Cables rise through the hollow middle of a turning drive, whose input shaft spins around them at up to 1360 rpm. A guard must keep them apart.

Heights are from the hub's top face, on the turning axis.

- Seven leads of 5 mm and four of 2.5 mm pass through, and twist by 120° each way.
- The hub's bore is 26.2 mm, from 0 down to −12.
- The hub has a raised rim 2 mm high with a 32.4 mm bore. The floor plate above leaves 2.3 mm of height there and has a 26 mm hole.
- The spinning shaft's bore is 29 mm, from −13 to −67.5. A pulley with a 28 mm bore follows, down to −77.
- The leads swing in from the side below the pulley.
- The guard turns with the hub and must not need the drive opened to be fitted.
- Clean room; 200 a year.

Turned acetal suits a guard that leads rub against: it is smooth, slides well and will not cut a cable jacket.

The tube is 26 mm outside and 22 mm inside. The leads fill about 157 of its 380 mm², so they can shift as they twist. Outside, with the tube upright, 1 mm remains to the spinning pulley and 1.5 mm to the shaft, while the hub's bore centres the tube with 0.2 mm of play.

A collar of 32 × 2 mm drops into the hub's rim from above, and the floor plate then traps it with 0.3 mm of play, which also keeps the tube upright to about 0.5°. Leaning that far, it moves 0.7 mm aside at the pulley's lower end, where 0.3 mm then remains. It would touch at about 0.44 mm of play, so the collar must be no thinner than 2 mm, and the room under the floor plate no higher than 2.3 mm. No screw or glue is needed. The tube reaches down to −91, 14 mm past the pulley, so leads coming in from the side meet the tube before they could touch the pulley. Both mouths have a 0.8 mm chamfer inside, where the leads bend over the edge.

The part in CadQuery (millimetres):

```python
"""Cable tube. Hangs by its collar between hub and floor, and keeps the leads off the fast input shaft.."""

import cadquery as cq

TUBE_D, TUBE_BORE, TUBE_COLLAR, TUBE_RIM, TUBE_CHAMFER, TUBE_LOW = 26, 22, 32, 2, 0.8, 104
SLIDE_LOW = 195

r, bore, low = TUBE_D / 2, TUBE_BORE / 2, TUBE_LOW - SLIDE_LOW
tube = (
    cq.Workplane("XZ")
    .polyline([(bore + TUBE_CHAMFER, low), (r - 0.5, low), (r, low + 0.5), (r, 0), (TUBE_COLLAR / 2, 0), (TUBE_COLLAR / 2, TUBE_RIM), (bore + TUBE_CHAMFER, TUBE_RIM),
               (bore, TUBE_RIM - TUBE_CHAMFER), (bore, low + TUBE_CHAMFER)])
    .close()
    .revolve(360, (0, 0, 0), (0, 1, 0))
)

result = tube
```
